This part is the backbone of one link in a robot's floating tail. Datum: middle of the link, x along the tail, z up.

- A fork bears on it at x = -15 and a servo bracket or cap at x = 15, both flat. Two M4 screws at z = ±14 run right through and draw all three together. Two 4 mm dowels at z = ±7 are fixed in this part and stand out 5 mm at each end.
- A tube of 62 mm bore slides over it and is held by M3 screws from above and below, at x = -10.5, 0 and 10.5.
- A circuit board is screwed to its +y side with two M3 screws at x = ±10.5, z = 0.
- That board, 44 x 50 mm, and its plugs need the room on that side.
- It carries 4.5 N m about z.
- The tail must float: 60 g at most.
- 45 a year, in air that may turn damp.

A solid disc filling the bore would weigh 244 g, so the block becomes an upright spine, 8 mm wide and 61.9 mm high. It weighs about 50 g and leaves room beside it for the board and its plugs.

The through screws lie in one line, so they resist the 4.5 N m only by pressing the end faces together. On an 8 mm spine with chamfered edges the lever is 3.5 mm, which needs 1,290 N of preload. I let the middle swell to 18 mm, where the lever is 8.5 mm and 530 N is enough; two M4 screws give that easily. The swelling also makes a flat for the board's screws.

The M4 holes leave 1.75 mm of wall in the spine. The dowel holes are reamed to 3.99 mm for a press fit. The tube's threads are 8.5 mm deep, with a small countersink so that the screws' cones seat in the tube first.

It is milled from 6061 bar, from both ends and then from three sides, and anodised.

The model, in build123d:

```python
"""Link block."""

from build123d import *

PITCH = 136  # joint to joint
THREAD = {3: (0.5, 3.4, 4), 4: (0.7, 4.5, 5.6)}
LEAD_IN = 0.5
DOWEL_PRESS = 3.99
BORE = 62
SCREW_PITCH = 10.5
BLOCK_SINK_D = 4
TUBE_SCREWS = (-SCREW_PITCH, 0, SCREW_PITCH)
MID = PITCH / 2
BLOCK_L, BLOCK_W, SPINE_W, BLOCK_SLOPE, BLOCK_FILLET, BLOCK_PLAY = 30, 18, 8, (4, 12), 9, 0.1  # a slim web: the tails must float
TIES, DOWELS = [(0, 14), (0, -14)], [(0, 7), (0, -7)]  # y, z of the screws that tie yoke, block and cradle, and of the pins that centre them
TAPPED = {"ear": 11, "tie": 14, "tube": 8.5, "board": 7, "cap": 9.5, "knuckle": 6}  # depths of thread
LINK_BOARD_X = MID - 4
LINK_BOARD_HOLES = [MID + x - LINK_BOARD_X for x in (-SCREW_PITCH, SCREW_PITCH)]
DOWN = (Align.CENTER, Align.CENTER, Align.MAX)


def tap_hole(d, depth):
    """A blind tapped hole below the current locations: the thread, and the tap drill 3 pitches deeper."""
    pitch = THREAD[d][0]
    Cylinder(d / 2, depth, align=DOWN, mode=Mode.SUBTRACT)
    Cylinder((d - pitch) / 2, depth + 3 * pitch, align=DOWN, mode=Mode.SUBTRACT)


def block_outline():
    """The block seen along the tail: a spine between the tube's two rows of screws, swelling where yoke and cradle bear."""
    quarter = [(BLOCK_W / 2, BLOCK_SLOPE[0]), (SPINE_W / 2, BLOCK_SLOPE[1]), (SPINE_W / 2, BORE)]
    half = [(y, -z) for y, z in reversed(quarter)] + quarter
    with BuildSketch() as section:
        Polygon(*half, *[(-y, -z) for y, z in half], align=None)
        fillet([v for v in section.vertices() if abs(v.Y) == BLOCK_SLOPE[1]], BLOCK_FILLET)
        Circle((BORE - BLOCK_PLAY) / 2, mode=Mode.INTERSECT)
    return section.sketch


outline = block_outline()
with BuildPart() as block:
    with BuildSketch(Plane.YZ):
        add(outline)
    extrude(amount=BLOCK_L / 2, both=True)
    chamfer([e for k in (0, -1) for e in block.edges().group_by(Axis.X)[k]], LEAD_IN)
    for places, d in ((TIES, THREAD[4][1]), (DOWELS, DOWEL_PRESS)):
        with Locations(Plane.YZ), Locations(*places):
            Cylinder(d / 2, BLOCK_L, mode=Mode.SUBTRACT)
    for side in (Plane.XY, Plane.XY.rotated((180, 0, 0))):
        with Locations(side.offset((BORE - BLOCK_PLAY) / 2)), Locations(*[(x, 0) for x in TUBE_SCREWS]):
            tap_hole(3, TAPPED["tube"])
            CounterSinkHole(1.5, BLOCK_SINK_D / 2, 1, 90)  # clears the screw's cone, so that it seats in the tube
    with Locations(Plane.XY.rotated((-90, 0, 0)).offset(BLOCK_W / 2)), Locations(*[(LINK_BOARD_X + x - MID, 0) for x in LINK_BOARD_HOLES]):
        tap_hole(3, TAPPED["board"])

result = block.part
```
